The upper arm of a small robot is a cast aluminium beam with cables inside. One long side is open for assembly and has to be closed against coolant.

Datum: shoulder axis; x toward the elbow axis at x 230; mm.

- The beam's machined rim follows a band of R63 about x 0 and R61.5 about x 230. The lid should end flush with it.
- Ten M4 threads: at x 10, 80, 150 and 220, at y ±56.9, ±56.5, ±56.0 and ±55.6 in turn; and on the centre line at x -57 and 285.5.
- A rubber gasket, 1 mm thick, must be squeezed to 0.8 all round.
- The beam has a closing wall of its own, so the lid carries no arm load.
- The lid must be earthed to the casting.
- Hands touch it. 200 a year.

Since the beam is closed without it, the lid only has to press a gasket evenly. A flat sheet does that, and laser cutting needs no tool for 200 a year.

The screws stand 70 mm apart along the sides and up to 88 mm apart round the ends. Between them the sheet must not bow off the rubber. I take 3 mm, which is 3.4 times as stiff as 2 mm, since stiffness goes with the cube of thickness. In aluminium 5052-H32 it stays light and resists coolant.

The outline is the rim's own, so no edge stands out. Left square, the sheet's edges would be sharp enough to cut a hand, as a laser leaves them: round the outline they are bevelled by 0.5 mm on both faces before the lid is painted. The lower bevel takes only the outermost 0.5 mm of the sheet off the rubber. The holes are 4.5 mm, plain clearance for M4, which absorbs the tolerance between a cut sheet and drilled threads. The lid is painted like the casting. Metal also allows the earth: a serrated washer under one screw bites through the coat, which a plastic lid could not offer.

The model, in build123d:

```python
"""Arm lid."""

import math
from functools import cache
from build123d import *

UPPER_ARM = 230  # shoulder axis to elbow axis
CLEAR = {3: 3.4, 4: 4.5, 5: 5.5, 6: 6.6, 8: 9}
ARM = [(0, 0, 63), (UPPER_ARM, 0, 61.5)]
LID_T = 3
LID_EDGE = 0.5  # bevel round the outline on both faces, since a laser leaves it sharp


def polar(r, angle):
    return r * math.cos(math.radians(angle)), r * math.sin(math.radians(angle))


def level(z):
    return Plane.XY.offset(z)


def tangents(circles, inset=0):
    """The straight runs of a band laid anticlockwise round circles (x, y, r); a negative r is a hollow."""
    runs = []
    for (ax, ay, ar), (bx, by, br) in zip(circles, [*circles[1:], circles[0]]):
        normal = math.degrees(math.atan2(by - ay, bx - ax) - math.acos((ar - br) / math.hypot(bx - ax, by - ay)))
        runs.append((Vector(ax, ay) + Vector(polar(ar - inset, normal)), Vector(bx, by) + Vector(polar(br - inset, normal))))
    return runs


def outline(circles, inset=0):
    """The face within that band."""
    if len(circles) == 1:
        x, y, r = circles[0]
        return Face(Wire.make_circle(r - inset, Plane((x, y, 0))))
    runs, edges = tangents(circles, inset), []
    for (a, b), (c, _) in zip(runs, [*runs[1:], runs[0]]):
        edges += [Edge.make_line(a, b), Edge.make_tangent_arc(b, b - a, c)]
    return Face(Wire(edges))


def pad(circles, plane, *levels, mode=Mode.ADD):
    """The outline carried through levels on that family of planes; a level is a position, or (position, inset)."""
    levels = [v if isinstance(v, tuple) else (v, 0) for v in levels]
    if len(levels) == 2 and levels[0][1] == levels[1][1]:
        prism(outline(circles, levels[0][1]), plane, levels[0][0], levels[1][0], mode)
    else:
        loft([plane(at) * outline(circles, inset) for at, inset in levels], ruled=True, mode=mode)


def prism(face, plane, start, end, mode=Mode.ADD):
    way = plane(end).origin - plane(start).origin
    extrude(plane(start) * face, way.length, dir=way.normalized(), mode=mode)


def posts(points, r, plane, start, end, mode=Mode.ADD):
    way = plane(end).origin - plane(start).origin
    add([Solid.extrude(plane(start) * outline([(x, y, r)]), way) for x, y in points], mode=mode)


ARM_LID_SCREWS = [(x, way * (ARM[0][2] + (ARM[1][2] - ARM[0][2]) * x / UPPER_ARM - 6)) for x in (10, 80, 150, 220) for way in (-1, 1)] + [(6 - ARM[0][2], 0), (UPPER_ARM + ARM[1][2] - 6, 0)]


def flat_piece(circles, thickness, *holes, bevel=0):
    """A cut outline with holes given as (points, diameter); the bevel runs round the outline alone, on both faces."""
    with BuildPart() as piece:
        pad(circles, level, 0, thickness)
        if bevel:
            edges = piece.edges().group_by(Axis.Z)
            chamfer([*edges[0], *edges[-1]], bevel)
        for points, d in holes:
            posts(points, d / 2, level, 0, thickness, Mode.SUBTRACT)
    return piece.part


@cache
def make_arm_lid():
    return flat_piece(ARM, LID_T, (ARM_LID_SCREWS, CLEAR[4]), bevel=LID_EDGE)


result = make_arm_lid()
```
